- Carries one bought ball slide inside a sheet-steel case, inboard of the front latch. Two per unit, 8,000 a year.
- Datum, mm: x outward from the slide's back face, y back from its front end, z up from the case's floor.
- Slide: 35 high, 200 long, centred on z 20.55; M4 screws at y 20, 100 and 180, entering from the drawer side by 3 mm.
- Drawer side wall at x -12.7, its underside at z 1.
- Case side wall at x 15.6. A steel latch tab's back face is at y -13.2, the rear wall's at y 213.2; both may carry load.
- Latch nut on the tab: 6.3 across, at x 2.8, z 20.55; its screw reaches y -10.9.
- Load: 100 N down at y -216 with the drawer open, all on one slide at worst; also 250 N sideways shared by the pair.

The load hangs far in front of the slide, so the guide must be tied at its ends as well as along the floor. I make it an angle of 2 mm DC01, 29 mm high, with a tab folded outward at each end. Spot welds join the foot to the floor, and the tabs to the latch tab and rear wall, with 0.2 mm of play at each end before welding.

The foot turns inward and stops 0.7 mm short of the drawer's side. The end tabs are 11.5 mm tall and end at z 16, which is 1.4 mm under the latch nut. Three collars, 1.3 mm high, let the M4 screws hold over their full 3 mm, with no nuts in a space nobody can reach.

The shape is the same from front to back, so turned round it serves the other side, and one progressive die makes both.

CAD program (FreeCAD, mm):

```python
"""Guide. Origin: the middle of the heel. Turned round, it serves the other side"""

import FreeCAD as App
import Part
from FreeCAD import Vector

T = 1.2
COLLAR_H = {3: 1.1, 4: 1.3}  # height of a tapped collar by its thread
DEPTH = 230
HEIGHT = 43.5
MID_Z = HEIGHT / 2
SLIDE_L = 200
SLIDE_HOLES = (20, 100, 180)
SLIDE_Y = (DEPTH + T - SLIDE_L) / 2
SLIDE_SCREW_Y = [SLIDE_Y + y for y in SLIDE_HOLES]
GUIDE_Y, GUIDE_L = SLIDE_Y + SLIDE_L / 2, DEPTH - 3 * T - 0.4  # from the latch tab to the rear wall
GUIDE_T, GUIDE_R, GUIDE_FOOT, GUIDE_H = 2, 1.2, 14, 29
GUIDE_TAB, GUIDE_TAB_Z = 14.5, (4.5, 16)  # end tabs, which carry the drawer's load into the walls
GUIDE_COLLARS = [(y - GUIDE_Y, MID_Z - T) for y in SLIDE_SCREW_Y]


def prism(points, direction):
    return Part.Face(Part.makePolygon(points + points[:1])).extrude(direction)


def fillet(shape, radius, middles):
    """Round the edges that have their middles at the given points"""
    edges = [e for e in shape.Edges
             if any(e.CenterOfMass.distanceToPoint(m) < 1e-4 for m in middles)]
    return shape.makeFillet(radius, edges)


end, length = GUIDE_L / 2, GUIDE_L - 2 * (GUIDE_T + GUIDE_R)
back, tip = -GUIDE_T, GUIDE_TAB - GUIDE_T

# foot and upright
profile = [(-GUIDE_FOOT, 0), (0, 0), (0, GUIDE_H),
           (back, GUIDE_H), (back, GUIDE_T), (-GUIDE_FOOT, GUIDE_T)]
angle = prism([Vector(x, -length / 2, z) for x, z in profile], Vector(0, length, 0))
angle = fillet(angle, GUIDE_R, [Vector(back, 0, GUIDE_T)])
angle = fillet(angle, GUIDE_R + GUIDE_T, [Vector(0, 0, 0)])

# upright and end tabs
profile = [(tip, end), (back, end), (back, -end), (tip, -end),
           (tip, GUIDE_T - end), (0, GUIDE_T - end), (0, end - GUIDE_T), (tip, end - GUIDE_T)]
tabs = prism([Vector(x, y, GUIDE_TAB_Z[0]) for x, y in profile],
             Vector(0, 0, GUIDE_TAB_Z[1] - GUIDE_TAB_Z[0]))
tab_mid_z = sum(GUIDE_TAB_Z) / 2
tabs = fillet(tabs, GUIDE_R, [Vector(0, y, tab_mid_z) for y in (GUIDE_T - end, end - GUIDE_T)])
tabs = fillet(tabs, GUIDE_R + GUIDE_T, [Vector(back, y, tab_mid_z) for y in (-end, end)])

# M4 collars for the slide
collars = [Part.makeCylinder((4 + GUIDE_T) / 2, COLLAR_H[4], Vector(0, y, z), Vector(1, 0, 0))
           for y, z in GUIDE_COLLARS]
holes = [Part.makeCylinder(4 / 2, 3 * GUIDE_T, Vector(-3 * GUIDE_T / 2, y, z), Vector(1, 0, 0))
         for y, z in GUIDE_COLLARS]

result = angle.multiFuse([tabs] + collars).cut(Part.makeCompound(holes)).removeSplitter()
Part.show(result)
```
